The left wall of a cell sorter's cabinet stands outside its mains wiring, which fingers must not reach, and also closes the front of that 102 mm wide wiring bay. From the front left corner on the bench it may fill y = 40 to 708 and z = 25 to 612; boxes welded behind it need openings at y 84–178, z 432–569; y 292–405, z 80–355; y 460–677, z 80–137; and y 456–676, z 168–340, where a fan blows in 135 m³/h that must leave higher up. M3 grille screws enter at y = 449 and 683, z = 162, 254 and 346, M4 screws at x = 16 from behind (z = 110, 340, 570) and above (y = 70, 300, 500, 690), lid hinges are welded on top at y = 162 and 610, and the floor's rear edge rises to z = 70. Door arms at x 30–58, z = 100 and 520, carry 57 N at 340 mm; make 200 a year.

One 2 mm DC01 sheet does the work of wall, bay front and hinge support. Its front edge turns in 102 mm, which covers the wiring bay and gives the door's arms a face to be welded to. They pull and push there with 57 x 340 / 420 = 46 N. The 28 mm lips at top and rear carry the lid's hinges and the M4 clinch nuts. The rear lip starts at z = 72, just above the floor's raised edge.

The air leaves through 1,120 holes of 6 mm higher up than the fan. They are too small for a finger, yet open 1,120 x 28.3 = 31,700 mm². Even if all the air went this way, it would move at only 0.0375 / 0.0317 = 1.2 m/s.

So many equal holes suit a turret press, which makes each with one stroke. A pitch of 8 mm leaves webs of 2 mm, as wide as the sheet is thick. The brake then forms the three edges.

The model, in build123d:

```python
"""Side panel."""

from math import radians, sin
from build123d import *

WIDTH = 1220
DEPTH = 710
CAB_W = 695
CAB_TOP = 612
FOOT_H = 25
T = 2
LIP = 28
FRONT = 40
BACK = DEPTH - T
BAY_X = 102
KERB_TOP = 70
REAR_SIDE, REAR_MIDDLE, REAR_WET = ([(x, z) for z in (110, 340, 570)] for x in (16, CAB_W - 16, WIDTH - 16))
CLINCH = {3: (4.2, 6.3, 1.5), 4: (5.4, 7.9, 2), 5: (6.4, 8.7, 2)}  # every thread in sheet is a clinch nut: its hole, body and height
NUT3, NUT4, NUT5 = (sizes[0] for sizes in CLINCH.values())
VENT_D = 6
VENT_PITCH = 8
VENTS = [((464, 374), 27, 28), ((310, 374), 13, 28)]  # first hole, columns, rows
SWITCH_CUT, SERVICE, MAINS, FAN_BOX = (84, 178, 432, 569), (292, 405, 80, 355), (460, 677, 80, 137), (456, 676, 168, 340)
GRILLE_SCREWS = [(y, z) for y in (449, 683) for z in (162, 254, 346)]
GUARD_SCREWS = [(16, y) for y in (70, 300, 500, 690)] + [(CAB_W - 16, y) for y in (300, 500, 690)]
SUB = Mode.SUBTRACT
WAYS = {"+x": (1, 0, 0), "-x": (-1, 0, 0), "+y": (0, 1, 0), "-y": (0, -1, 0), "+z": (0, 0, 1), "-z": (0, 0, -1)}


def seats(way, level, spots=((0, 0),), about=(0, 0)):
    """Places on a face that looks along way; spots give the two other coordinates."""
    k = "xyz".index(way[1])
    points = [[u + about[0], v + about[1]] for u, v in spots]
    return [Plane((*p[:k], level, *p[k:]), (0, 1, 0) if k == 0 else (1, 0, 0), WAYS[way]).location for p in points]


def block(x0, x1, y0, y1, z0, z1, r=0, axis=Axis.Z, mode=Mode.ADD):
    solid = Solid.make_box(x1 - x0, y1 - y0, z1 - z0, Plane((x0, y0, z0)))
    add(solid.fillet(r, solid.edges().filter_by(axis)) if r else solid, mode=mode)


def pocket(*sizes):
    block(*sizes, mode=SUB)


def bore(places, d, depth):
    with Locations(places):
        Cylinder(d / 2, depth, align=(Align.CENTER, Align.CENTER, Align.MAX), mode=SUB)


def prism(plane, face, length, mode=Mode.ADD):
    extrude(plane * face, length, dir=plane.z_dir, mode=mode)


def wall_x(x):
    return Plane.YZ.offset(x)


def flange(plane, a, b, leg, t):
    """A square bend, inner radius t, on the edge a-b of a sheet that lies left of it; leg is the outside length, negative under the plane."""
    a, b, up = plane.from_local_coords(a), plane.from_local_coords(b), plane.z_dir * (1 if leg > 0 else -1)
    out, leg = (b - a).normalized().cross(plane.z_dir), abs(leg)
    with BuildSketch() as section:
        with Locations((0, 2 * t)):
            Circle(2 * t)
            Circle(t, mode=SUB)
        Rectangle(2 * t, 2 * t, align=Align.MIN, mode=Mode.INTERSECT)
        with Locations((t, 2 * t)):
            Rectangle(t, leg - 2 * t, align=Align.MIN)
    start = Plane(a + (plane.z_dir - up) * t / 2, out, out.cross(up))
    extrude(start * section.face(), (b - a).length, dir=b - a)


def pan(plane, u0, u1, v0, v1, t, left=0, right=0, low=0, high=0, cuts=()):
    """Sheet to outside sizes, with a flange on each edge that has a leg; cuts are wires."""
    u0, u1, v0, v1 = u0 + 2 * t * bool(left), u1 - 2 * t * bool(right), v0 + 2 * t * bool(low), v1 - 2 * t * bool(high)
    corners = [(u0, v0), (u1, v0), (u1, v1), (u0, v1)]
    prism(plane, Face(Wire.make_polygon(corners), list(cuts)), t)
    for a, b, leg in zip(corners, corners[1:] + corners[:1], (low, right, high, left)):
        if leg:
            flange(plane, a, b, leg, t)


def rounds(spots, d, about=(0, 0)):
    return [Wire.make_circle(d / 2, Plane((u + about[0], v + about[1], 0))) for u, v in spots]


def window(u0, u1, v0, v1):
    return Wire.make_polygon([(u0, v0), (u1, v0), (u1, v1), (u0, v1)])


def row_pitch(pitch):
    return round(pitch * sin(radians(60)), 1)


def perforation(field, d, pitch):
    first, columns, rows = field
    return rounds([((i + j % 2 / 2) * pitch, j * row_pitch(pitch)) for i in range(columns) for j in range(rows)], d, first)


with BuildPart() as panel:
    cuts = [window(*w) for w in (SWITCH_CUT, SERVICE, MAINS, FAN_BOX)] + rounds(GRILLE_SCREWS, NUT3)
    cuts += [w for field in VENTS for w in perforation(field, VENT_D, VENT_PITCH)]
    pan(wall_x(0), FRONT, BACK, FOOT_H, CAB_TOP, T, left=BAY_X, right=LIP, high=LIP, cuts=cuts)
    pocket(0, LIP, BACK - 2 * T, BACK, 0, KERB_TOP + T)
    bore(seats("+y", BACK, REAR_SIDE) + seats("+z", CAB_TOP, GUARD_SCREWS[:4]), NUT4, T)

result = panel.part
```
